An 8 mm stainless rod, ground to 7.92 mm, slides 10 mm at about 200 mm/s through an aluminium valve housing, and this part guides it. Measured along the rod from the housing's front face, an 18 mm bore runs from 30.5 to 36 mm and a 12 mm bore from there to 45.2 mm, where an 8.5 mm hole continues. An O-ring of 7.6 x 2.4 mm must have a groove 3.2 mm long at the end of the 12 mm bore. Air at up to 5.5 bar fills the 18 mm bore and enters at its side; the piston comes back as far as 30.5 mm. Grease is allowed. The shop builds 400 valves a year.

Brass C360 runs well on a greased stainless rod and turns quickly. Seat and bore are cut in one chucking, so the rod runs true to the housing's bore.

The bush is pressed in, with 0.03 mm of interference on 12 mm. It goes 6 mm deep, so its end lies at 42 mm and closes the O-ring's groove at the required 3.2 mm; no separate groove has to be cut inside the housing. A 1 mm lead-in starts it straight.

A flange of 15 x 1.5 mm stops it at the right depth. Air presses on the flange toward the seat, so the press fit doesn't have to hold against pressure. The flange leaves 1.5 mm all round for the air, and 4 mm to the piston. The 8 mm bore, which pressing in narrows slightly, gives the rod up to 0.08 mm of play in a bush 7.5 mm long, and its edge at the flange is broken by 0.3 mm.

The model, in FreeCAD:

```python
"""Rod bush. z = 0 is the flange's seating face, 36 mm from the housing's front face; z runs along the rod, deeper into the housing."""

import FreeCAD as App
import Part
from FreeCAD import Vector

EDGE_BREAK = 0.3
LEAD_IN = 1
BUSH_D = 12
ROD_D = 8
BUSH_L, BUSH_FLANGE_D, BUSH_FLANGE_T, BUSH_PRESS = 6, 15, 1.5, 0.03


def turned(points):
    """Revolves corners (radius, z) about z."""
    corners = [Vector(r, 0, z) for r, z in points]
    face = Part.Face(Part.makePolygon(corners + corners[:1]))
    return face.revolve(Vector(0, 0, 0), Vector(0, 0, 1), 360)


def bush_profile():
    r, flange = (BUSH_D + BUSH_PRESS) / 2, BUSH_FLANGE_D / 2
    return [(r - EDGE_BREAK, BUSH_L), (r, BUSH_L - LEAD_IN), (r, 0), (flange, 0), (flange, -BUSH_FLANGE_T)]


def bore_profile():
    r = ROD_D / 2
    return [(r + EDGE_BREAK, -BUSH_FLANGE_T), (r, EDGE_BREAK - BUSH_FLANGE_T), (r, BUSH_L)]


bush = turned(bush_profile() + bore_profile())

result = bush
Part.show(result)
```
